- Spacer that hangs a drone's spray module under its belly plate, beside other hangers.
- Clear height from the module's cross bar to the plate: 65 mm.
- From below comes an M4 screw that reaches 8 mm past the bar's top. From above comes an M4 screw that reaches 6 mm below the plate, which is 2 mm sheet.
- The bar offers a round seat of 21 mm.
- Loads, if this one had to take them all: 145 N of pull and 110 N sideways.
- Spray and detergent all day.
- Yearly need: 600.

This is a 65 mm column with a thread at each end. The sideways load governs: held at both ends, the column sees 110 N × 65 / 2 = 3.6 N m. At the 10 mm foot, with its thread drilled out, that is 37 MPa, which 6061-T6 carries easily. The 145 N of pull adds little.

The body is 13 mm thick. The head widens to 16 mm because it bears on thin sheet, and a broad face keeps the sheet from dishing. The foot stands on a thick bar and needs no such flange.

The threads are 10 mm deep below and 8 mm above, 2 mm more than each screw reaches, so both screws clamp before they bottom.

Turning from bar gives both faces square to the axis, and with them the true length that the hangers must share. Anodising suits the wet.

CAD program (FreeCAD, mm):

```python
"""Inner stay."""

import FreeCAD as App
import Part
from FreeCAD import Vector

PITCH = {3: 0.5, 4: 0.7, 5: 0.8, 6: 0.75, 8: 1, 12: 1, 14: 1, 18: 1.5}
ARM_Z = 463
GAP = 40
PLATE = 2
FLOOR_Z = ARM_Z - GAP / 2
BELLY_Z = FLOOR_Z - PLATE
BAR_Z = 356
BAR_H = 20
BAR_TOP = BAR_Z + BAR_H
STAY_D = 13
STAY_END = 16


def turn(profile):
    """Revolves a profile of (radius, z) about z."""
    points = [Vector(x, 0, z) for x, z in profile]
    face = Part.Face(Part.makePolygon(points + points[:1]))
    return face.revolve(Vector(0, 0, 0), Vector(0, 0, 1), 360)


def bore(part, d, at, along, depth):
    return part.cut(Part.makeCylinder(d / 2, depth, at, along))


def tapped(part, d, at, along, depth):
    """A blind thread, drilled three pitches deeper."""
    part = bore(part, d, at, along, depth)
    return bore(part, d - PITCH[d], at, along, depth + 3 * PITCH[d])


Z = Vector(0, 0, 1)
STAY_L = BELLY_Z - BAR_TOP


def stay(profile):
    part = turn([(0, 0), *profile, (0, STAY_L)])
    part = tapped(part, 4, Vector(0, 0, 0), Z, 10)
    part = tapped(part, 4, Vector(0, 0, STAY_L), -Z, 8)
    return part


end, r = STAY_END / 2, STAY_D / 2

result = stay([(r - 1.5, 0), (r - 1.5, 10), (r, 12), (r, STAY_L - 11), (end, STAY_L - 9), (end, STAY_L)])
Part.show(result)
```
